A strainer basket 130 mm wide and 80 high slides out of a kitchen grease separator like a drawer, and this piece is its face. It closes a body opening 134 × 82 by pressing on a foam gasket, 146 × 96 outside with a 5 mm rim, which pushes back with 23 N. The basket's front edge joins its back, centred on the gasket. A handle of 8 mm rod, legs 104 mm apart, joins its front; staff pull with up to 50 N. The gasket's middle is 79 mm from the body's right end and 53.5 below its top, and the face must not stand past either. Greasy splashes and daily washing are normal, at 1,500 units a year.

The face must stay flat on a soft gasket while a hand pulls at its middle. A plain plate of 2.5 mm 304 does this with no bends: it is 4.6 times as stiff as 1.5 mm sheet, and has no folded edge to trap grease.

At 158 × 107 it reaches the body's right end and top exactly, and covers the gasket with 6 mm to spare at the sides and 5.5 above and below. The corners are rounded 2 mm for the hand.

Two 8.2 mm holes, 104 apart, take the ends of the handle's rod. They locate the handle and let it be welded through the plate instead of only against its surface. They stand 3 mm above mid-height. The part is laser cut and its edges are dressed.

The model, in CadQuery:

```python
"""Drawer front."""

import cadquery as cq

SEAM = 0.2
HEAVY = 2.5
ROD_D = 8
DRAWER_W, DRAWER_H = 158, 107
PULL_SPAN = 104
PULL_RISE = 3


def plate(length, width, thickness, radius=2):
    return (
        cq.Workplane("XY")
        .box(length, width, thickness, centered=(True, True, False))
        .edges("|Z")
        .fillet(radius)
    )


result = (
    plate(DRAWER_W, DRAWER_H, HEAVY)
    .cut(
        cq.Workplane("XY")
        .pushPoints([(-PULL_SPAN / 2, PULL_RISE), (PULL_SPAN / 2, PULL_RISE)])
        .circle((ROD_D + SEAM) / 2)
        .extrude(HEAVY)
    )
)
```
